A conveyor belt is tensioned by pushing its idler shaft outward at both ends, and each end needs an anchor for an M5 jack screw. The shaft's end, 10 mm in diameter, sticks 10 mm out of a steel side plate through a slot, and moves 6 mm either way from its middle position. On the plate's outer face two M4 threads are ready, 17 mm inboard of that middle position, and 10 mm above and below the shaft's line. Each screw pushes with 1,000 N. A cover leaves 21 mm of depth over the plate. At two per machine, 1,000 a year are required.

The screw should push near the middle of the 10 mm of free shaft, so its thread sits 6 mm above the plate. That suggests 12 mm square steel bar, sawn to 32 mm, drilled, tapped, tumbled and zinc plated, with no milling.

Two 4.5 mm holes, 20 mm apart, take M4 cap screws, whose heads end 16 mm above the plate and clear the cover. The M5 thread runs the full 12 mm between them. The 1,000 N acts 6 mm off the plate and tries to tip the block about its edge; that adds 1,000 × 6 / 6 / 2 = 500 N to each M4, which it carries easily. Wider bar would cost travel: at the inner end of its stroke the shaft just touches this one.

The part in OpenSCAD (millimetres):

```openscad
// Take-up block.

$fn = 96;

TAKE_UP = [12, 32, 12];
TAKE_UP_SCREW = 10;
SCREW_CLEAR = 4.5;
CROSS_HOLE = 5;
eps = 0.01;

module take_up_block() {
    difference() {
        translate([-TAKE_UP[0] / 2, -TAKE_UP[1] / 2, 0])
            cube(TAKE_UP);

        for (side = [1, -1])
            translate([0, side * TAKE_UP_SCREW, -eps])
                cylinder(d = SCREW_CLEAR, h = TAKE_UP[2] + 2 * eps);

        translate([0, 0, TAKE_UP[2] / 2])
            rotate([0, 90, 0])
                cylinder(d = CROSS_HOLE, h = TAKE_UP[0] + 2 * eps, center = true);
    }
}

take_up_block();
```
